On one side of a drone's folding leg, a plate must carry the hinge pin and guide the nut that locks the leg, and 200 a year are needed. From the pin's axis, x outboard and z up, it mounts on a housing face by M4 threads at (−60, 18), (−29, 19) and (−60, 8.5) and a Ø5 dowel at (−27, 11) that stands out 3 mm; the pin is Ø10, a tie with M4 threads ends 2 mm proud of the mounting plane at (−12, 44), and the aircraft's belly lies at z = 60. The bronze nut's end, 9.95 mm long with flats 7.95 mm apart, reaches 2.8 mm past the mounting plane and slides along z = 15 from x = −12.3 to 19.5; in a hard landing it pushes up with 4.4 kN at x = 18.5 while the pin pushes down with 4.0 kN, outdoors and in dirt.

The nut's flat bears on only 6.0 × 2.8 mm, so 4.4 kN makes about 260 MPa. That is too near the yield of 6061 (276), so I choose 7075-T6, at 503.

The plate is 5 mm thick. The nut runs in a blind groove, 3 mm deep and 8.05 mm wide, so 2 mm of closed web keeps the plate in one piece round it and keeps dirt out from that side. The groove's ends stop the nut at each end of its travel, and the nose carries 4.5 mm of metal beyond its outboard end, and 3.9 mm at the upper corner there.

The landing couple bends the plate toward its screws with about 93 N·m. At the dowel and screw holes the plate's lower 25 mm, taken alone, see about 220 MPa. The reamed dowel hole locates the plate and takes shear.

A lobe rises to the tie and is thinned to 3 mm on its inner face, to suit the tie's end. The outline is laser-cut; groove, relief and fitted holes are then machined.

The part in CadQuery (millimetres):

```python
"""Side plate, drawn from the pin's axis with x outboard and y up, so y here is the brief's z. Its closed outer face lies at z = 0; the groove is blind, so that the plate stays one web round it."""

import math
import cadquery as cq

LEG_FOLD = 75
SCREW_Z = 15
FORK_DOWN = 38
NUT_DOWN, NUT_UP = 18.5, round(SCREW_Z * math.tan(math.radians(FORK_DOWN - LEG_FOLD)), 1)
OVERRUN = 1
MOUNT_W = 28
MOUNT_BOTTOM = 1
SIDE_T, SIDE_IN, SIDE_TOP, SIDE_NOSE, SIDE_SCREWS, SIDE_HOLE = 5, -67, 26, (17, 12), [(-60, 18), (-29, 19), (-60, 8.5)], 4.1  # the nose reaches out round the end of the groove
SIDE_DOWEL, SIDE_DOWEL_AT, SIDE_DOWEL_IN = (5, 8), (-27, 11), 5  # it locates the plate and takes its shear
TIE_AT, TIE_EAR_R, TIE_ARM, TIE_THROAT, TIE_LENGTH = (-12, 44), 12.5, (-35, 20, 16), 4, 32
PIN_D = 10
TRUNNION_PIN_D = 9.95
TRUNNION_FLATS = 7.95
GUIDE_DEPTH = 3
GUIDE_W = TRUNNION_FLATS + 0.1
LEAD_IN = 0.5


def guide_groove():
    """The trunnion's flats slide in it, and press on its upper wall when the leg is locked."""
    return (
        cq.Workplane("XY", origin=((NUT_DOWN + NUT_UP) / 2, SCREW_Z, SIDE_T - GUIDE_DEPTH))
        .rect(NUT_DOWN - NUT_UP + TRUNNION_PIN_D + 2 * OVERRUN, GUIDE_W)
        .extrude(GUIDE_DEPTH)
        .edges("|Z")
        .fillet(2.4)
    )


def side_blank():
    (nose_x, r), rise = SIDE_NOSE, TIE_AT[1] - SIDE_TOP - TIE_THROAT
    nose_y = SIDE_TOP - r
    nose_angle = math.atan2(nose_y, nose_x)
    under = (r * math.sin(nose_angle), -r * math.cos(nose_angle))

    run = math.sqrt((TIE_EAR_R + TIE_THROAT) ** 2 - rise**2)
    throat = (TIE_AT[0] + run, SIDE_TOP + TIE_THROAT)
    share = TIE_EAR_R / (TIE_EAR_R + TIE_THROAT)
    ear_start = (TIE_AT[0] + share * run, TIE_AT[1] - share * rise)

    # the upper side of the arm, from the ear down to the plate's top
    arm_angle = math.atan2(TIE_AT[1] - TIE_ARM[1], TIE_AT[0] - TIE_ARM[0])
    half = TIE_ARM[2] / 2
    back = math.sqrt(TIE_EAR_R**2 - half**2)
    ear_end = (
        TIE_AT[0] - half * math.sin(arm_angle) - back * math.cos(arm_angle),
        TIE_AT[1] + half * math.cos(arm_angle) - back * math.sin(arm_angle),
    )
    arm_foot = (ear_end[0] - (ear_end[1] - SIDE_TOP) / math.tan(arm_angle), SIDE_TOP)

    return (
        cq.Workplane("XY")
        .moveTo(SIDE_IN, MOUNT_BOTTOM)
        .lineTo(-math.sqrt(r**2 - MOUNT_BOTTOM**2), MOUNT_BOTTOM)
        .threePointArc((0, -r), under)
        .lineTo(nose_x + under[0], nose_y + under[1])
        .threePointArc((nose_x + r, nose_y), (nose_x, SIDE_TOP))
        .lineTo(throat[0], SIDE_TOP)
        .threePointArc((throat[0] - TIE_THROAT, throat[1]), ear_start)
        .threePointArc((TIE_AT[0], TIE_AT[1] + TIE_EAR_R), ear_end)
        .lineTo(*arm_foot)
        .lineTo(SIDE_IN, SIDE_TOP)
        .close()
        .extrude(SIDE_T)
        .edges("|Z and <X")
        .fillet(4)
        .edges("|Z")
        .edges(cq.selectors.NearestToPointSelector((-r, MOUNT_BOTTOM, SIDE_T / 2)))
        .fillet(5)
        .edges("|Z")
        .edges(cq.selectors.BoxSelector((SIDE_IN + 5, SIDE_TOP - 0.1, 0), (TIE_AT[0], TIE_AT[1] + TIE_EAR_R, SIDE_T)))
        .fillet(TIE_THROAT)
    )


tie_recess = cq.Workplane("XY", origin=(TIE_AT[0], SIDE_TOP + 2, SIDE_T - (TIE_LENGTH - MOUNT_W) / 2)).box(
    80, 40, (TIE_LENGTH - MOUNT_W) / 2, centered=(True, False, False)
)

result = (
    side_blank()
    .faces(">Z")
    .workplane(origin=(0, 0, SIDE_T))
    .cskHole(PIN_D, PIN_D + 2 * LEAD_IN, 90)
    .pushPoints([*SIDE_SCREWS, TIE_AT])
    .hole(SIDE_HOLE)
    # a blind reamed hole over a flat drill
    .pushPoints([SIDE_DOWEL_AT])
    .cboreHole(
        SIDE_DOWEL[0] - 0.2,
        SIDE_DOWEL[0],
        SIDE_DOWEL[1] - SIDE_DOWEL_IN + 0.1,
        depth=SIDE_DOWEL[1] - SIDE_DOWEL_IN + 0.1 + 0.5,
    )
    .cut(guide_groove())
    .cut(tie_recess)
)
```
